- Closes the battery opening in the side of a welding robot's base and carries the battery holder on its inner face. Whoever changes the cells draws everything out with it.
- Datum: centre of the opening, x across, z up, in mm.
- Opening: 40 × 82. The flat pad round it is 54 × 116 with 6 mm corners, and has four M4 threads at x ±18, z ±50.
- A rubber seal, 0.8 thick when squeezed, lies between pad and panel.
- Holder: a 2 mm steel foot with two 4.5 mm holes at x −9, z ±27. It carries under 0.3 kg.
- Grinding dust and spatter outside; opened and closed for years.
- 400 a year.

This is a flat lid that must press a seal evenly and hold two screws from behind. I cut it from 4 mm mild steel sheet, to the pad's outline of 54 × 116 mm.

The thickness comes from the holder's screws. They go into M4 threads tapped straight into the panel, and 4 mm gives almost six turns, enough for a load of 0.3 kg. An M4 × 6 screw through the 2 mm foot then ends flush with the outer face. Loose nuts outside would spoil the face and could get lost.

The four fixing holes are 4.5 mm, so the panel finds its place over the pad's threads. A hand meets the edges at every battery change, so the piece is tumbled after drilling and tapping. It is then painted against rust, with the threads masked.

CAD program (build123d, mm):

```python
"""Battery panel. The opening's centre is at x = 251, y = 87; y points up, and z runs from the outer face, z = 0, into the base."""

import math
from collections import namedtuple
from build123d import *

EX, EY, EZ = Vector(1, 0, 0), Vector(0, 1, 0), Vector(0, 0, 1)
Holes = namedtuple("Holes", "points way d depth thread sink fine reamed lead", defaults=(0, None, None, False, False))
Seat = namedtuple("Seat", "at way steps above lead", defaults=(3, ()))
Flat = namedtuple("Flat", "plane outline above", defaults=(3,))


def grid(us, vs):
    return [(u, v) for u in us for v in vs]


def on_y(y, points):
    return [Vector(u, y, v) for u, v in points]


def on_z(z, points):
    return [Vector(u, v, z) for u, v in points]


def facing(at, way):
    """A place at that point whose z points along way."""
    return Location(Plane(at, x_dir=EZ.cross(way) * math.copysign(1, way.X) if abs(way.X) > 0.9 else EX, z_dir=way))


def corners(*points):
    """An outline from its corners (u, v, radius). An outline is the circles that it wraps, anticlockwise; hollow corners have a negative radius."""
    points = [(*p, 0)[:3] for p in points]
    if sum(a[0] * b[1] - b[0] * a[1] for a, b in zip(points, points[1:] + points[:1])) < 0:
        points.reverse()
    circles = []
    for before, (u, v, r), after in zip(points[-1:] + points, points, points[1:] + points[:1]):
        a, b = (Vector(p[0] - u, p[1] - v).normalized() for p in (before, after))
        centre = Vector(u, v) + (a + b).normalized() * (r / math.sin(math.acos(a.dot(b)) / 2))
        circles.append((centre.X, centre.Y, math.copysign(r, b.cross(a).Z)))
    return circles


def oblong(u0, u1, v0, v1, r):
    return corners((u0, v0, r), (u1, v0, r), (u1, v1, r), (u0, v1, r))


LEAD = 0.5  # lead-in chamfer
PITCH = {3: 0.5, 4: 0.7, 5: 0.8, 6: 1, 8: 1.25, 10: 1.5, 12: 1.75}
CLEAR = {3: 3.4, 4: 4.5, 5: 5.5, 6: 6.6, 8: 9, 10: 11}
PLATE = 320
PANEL_Y = PLATE / 2 + 2
PANEL_X = 251
PANEL_PAD = oblong(PANEL_X - 27, PANEL_X + 27, 29, 145, 6)
PANEL_HOLES = Holes(on_y(PANEL_Y, grid((PANEL_X - 18, PANEL_X + 18), (37, 137))), -EY, 4, 14, 14)
PANEL_T = 4
BRACKET_SPOTS = [(PANEL_X - 9, 60), (PANEL_X - 9, 114)]
BRACKET_THREADS = Holes(on_z(PANEL_T, BRACKET_SPOTS), -EZ, 4, PANEL_T, PANEL_T)


def bends(outline, grow=0.0):
    """For each circle of an outline: where the outline meets it, the middle of its arc, and where it leaves."""
    pairs = zip(outline, outline[1:] + outline[:1])
    normals = [math.atan2(b[1] - a[1], b[0] - a[0]) - math.acos((a[2] - b[2]) / math.dist(a[:2], b[:2])) for a, b in pairs]
    for (u, v, r), meet, leave in zip(outline, normals[-1:] + normals, normals):
        turn = (leave - meet) % math.tau - (math.tau if r < 0 else 0)
        yield [(u + (r + grow) * math.cos(a), v + (r + grow) * math.sin(a)) for a in (meet, meet + turn / 2, leave)]


def wrap(outline, grow=0.0, plane=Plane.XY):
    """The face inside an outline, grown all round by so much."""
    arcs, edges = list(bends(outline, grow)), []
    for arc, following in zip(arcs, arcs[1:] + arcs[:1]):
        if math.dist(arc[0], arc[1]) > 1e-6:
            edges.append(Edge.make_three_point_arc(*arc))
        edges.append(Edge.make_line(arc[2], following[0]))
    return plane * Face(Wire(edges))


def turned(profile):
    """The solid of a profile of corners (radius, z, fillet), about z."""
    return Solid.revolve(wrap(corners(*profile), plane=Plane.XZ), 360, Axis.Z)


def sink_profile(seat):
    """Half the section of a stepped bore."""
    profile, top = [(0, -seat.above)], -seat.above
    for k, (d, depth) in enumerate(seat.steps):
        if k in seat.lead:
            profile += [(d / 2 + LEAD, top)] * (top < 0) + [(d / 2 + LEAD, max(top, 0)), (d / 2, max(top, 0) + LEAD)]
        else:
            profile.append((d / 2, top))
        profile.append((d / 2, top := depth))
    return profile + [(0, top)]


def pitch_of(holes):
    return holes.fine or PITCH[holes.d]


def machine(*features):
    """Cuts flats, stepped bores and holes from the part that is being built."""
    cuts = []
    for f in features:
        if isinstance(f, Flat):
            cuts.append(Solid.extrude(wrap(f.outline, plane=f.plane), f.plane.z_dir * f.above))
        elif isinstance(f, Seat):
            cuts.append(facing(f.at, f.way) * turned(sink_profile(f)))
        else:
            steps = [(f.d, f.thread), (f.d - pitch_of(f), f.depth)] if 0 < f.thread < f.depth else [(f.d, f.depth)]
            hole = Seat(None, None, [(f.sink[0], 0), *steps], f.sink[1]) if f.sink else Seat(None, None, steps, 0.1, (0,) * f.lead)
            cuts += [facing(p, f.way) * turned(sink_profile(hole)) for p in f.points]
    add(cuts, mode=Mode.SUBTRACT)


def plate(outline, thickness, holes=(), *features):
    """A flat piece from its outline; holes are (diameter, centres) or outlines."""
    with BuildPart() as piece:
        with BuildSketch():
            add(wrap(outline)) if isinstance(outline, list) else Circle(outline / 2)
            for hole in holes:
                if isinstance(hole, list):
                    add(wrap(hole), mode=Mode.SUBTRACT)
                else:
                    with Locations(*hole[1]):
                        Circle(hole[0] / 2, mode=Mode.SUBTRACT)
        extrude(amount=thickness)
        if features:
            machine(*features)
    return piece.part


result = plate(PANEL_PAD, PANEL_T, [(CLEAR[4], [(p.X, p.Z) for p in PANEL_HOLES.points])], BRACKET_THREADS)
```
